Two of these limit the stroke of a robot's lifting shaft, one near each end, so we need 400 a year. The shaft is 25 mm h7, hardened and grooved.

Take the collar's outer end as the datum. At full stroke it bears on a circlip there. A rubber ring, 33 mm outside, rests against the other end, 27 mm further in, and meets the machine when the shaft overruns. The drive and its load can then push with about 500 N.

Users must also be able to slide the upper collar to a shorter stroke, where no circlip backs it, and fix it without marking the shaft. The arm's covers have 42 mm holes and must lift off over the collar. It sits in the open near people's hands and work.

An adjustable stop on a hardened shaft should grip all round, because a set screw would mark it. I turn a ring from 303 stainless, which needs no coating, with a 25 mm bore, 38 mm outside and 27 mm long. It leaves 2 mm all round in the covers' holes.

A 1.5 mm slit through one side lets it close. Two M3 screws cross the slit, 7 mm from each end, so the grip is even along the length. Their heads lie in counterbores and stand at most 0.9 mm out of the round, which still passes the covers. Their threads are in the far side of the slit.

I estimate 2.7 kN of hold, about five times the steady push. That has to be tested, because a fast blow loads the collar harder than the drive alone.

CAD program (CadQuery, mm):

```python
"""Stop collar."""

import cadquery as cq

CLEARANCE = {3: 3.4, 4: 4.5, 5: 5.5, 6: 6.6, 8: 9}
COUNTERBORE = {3: 6, 4: 8, 5: 9.5, 6: 11, 8: 14}
EDGE = 0.5  # lead-in on turned and bored edges

SHAFT_D = 25
CLAMP_D = 38
CLAMP_H = 27
CLAMP_SLIT = 1.5
CLAMP_SCREW_X = 15
CLAMP_SEAT = 6
CLAMP_SCREWS_Z = (7, CLAMP_H - 7)

screws = [(CLAMP_SCREW_X, z) for z in CLAMP_SCREWS_Z]

collar = (
    cq.Workplane("XY")
    .circle(CLAMP_D / 2)
    .circle(SHAFT_D / 2)
    .extrude(CLAMP_H)
    .faces("<Z or >Z")
    .edges()
    .chamfer(EDGE)
)

slit = cq.Workplane("XY").box(CLAMP_D, CLAMP_SLIT, CLAMP_H, centered=(False, True, False))

result = (
    collar.cut(slit)
    .copyWorkplane(cq.Workplane("XZ", origin=(0, -CLAMP_D / 2, 0)))
    .pushPoints(screws)
    .cboreHole(CLEARANCE[3], COUNTERBORE[3], CLAMP_D / 2 - CLAMP_SEAT, depth=CLAMP_D / 2)
    .copyWorkplane(cq.Workplane("XZ", origin=(0, CLAMP_SLIT / 2, 0)))
    .pushPoints(screws)
    .hole(3, depth=12)
)
```
